- Joins a lift chain to the steel plate that the chain pulls, on a carriage or a counterweight.
- Datum: the chain's centre line, which runs upright through a window in the plate, 17 mm from centre to rear edge.
- Chain side: bolt-on links whose flat lugs lie 19.8 mm behind the centre line. They have two columns of four 8.4 mm holes, 63.5 mm apart, at 31.75 mm pitch. The lugs are 3.5 mm thick and cover 121 mm in height.
- Behind: a bolt head, 28 mm across its corners, is centred 60 mm behind the chain.
- Load: 9.2 kN upward; 18.4 kN if a second, parallel chain breaks.
- The links are unbolted when the chain is changed.
- 16 a year.

The chain pulls in front of the block, not through it, so bending at the foot decides the thickness. I use S355 plate, 88 x 152 x 20 mm, laser-cut and standing on its short edge, with that edge butt-welded to the plate below.

The middle of the block lies 29.8 mm behind the chain. With one chain broken, 18.4 kN makes about 550 N m. On a section 88 mm wide and 20 mm thick that is 94 MPa, and the direct pull adds 10 MPa. At 20 mm the back also stays about 6 mm clear of the bolt head, which leaves room for the weld.

Eight M8 threads match the links' holes and go right through. An M8 x 20 bolt passes the 3.5 mm lug and engages 16.5 mm, so no nuts are needed at the back. Shared evenly, the worst load puts 2.3 kN of shear on each bolt.

The block is taller than the lugs by about 16 mm at each end. The lower margin keeps the lugs and bolts away from the weld.

The part in build123d (millimetres):

```python
"""Anchor block, drawn lying on its back about its own middle.

In use y points up, and the face z = 20 takes the links' lugs, 19.8 behind the chain's centre line.
"""

from collections import namedtuple
from build123d import *

Chain = namedtuple("Chain", "pitch roller inner outer plate tooth teeth")
HOIST = Chain(31.75, 19.05, 19.56, 36, 26.4, 18.5, 19)  # 20B-1
LINKS_ACROSS = 63.5
LINKS_HOLES = [(s * LINKS_ACROSS / 2, (k - 1.5) * HOIST.pitch) for s in (-1, 1) for k in range(4)]
LINKS_BLOCK = (88, 152, 20)


def flat_plate(size, *holes, corner=5):
    """A plate on z = 0; each set of holes is (diameter, places)."""
    with BuildPart() as plate:
        with BuildSketch():
            RectangleRounded(size[0], size[1], corner)
            for d, places in holes:
                with Locations(*places):
                    Circle(d / 2, mode=Mode.SUBTRACT)
        extrude(amount=size[2])
    return plate.part


result = flat_plate(LINKS_BLOCK, (8, LINKS_HOLES), corner=3)
```
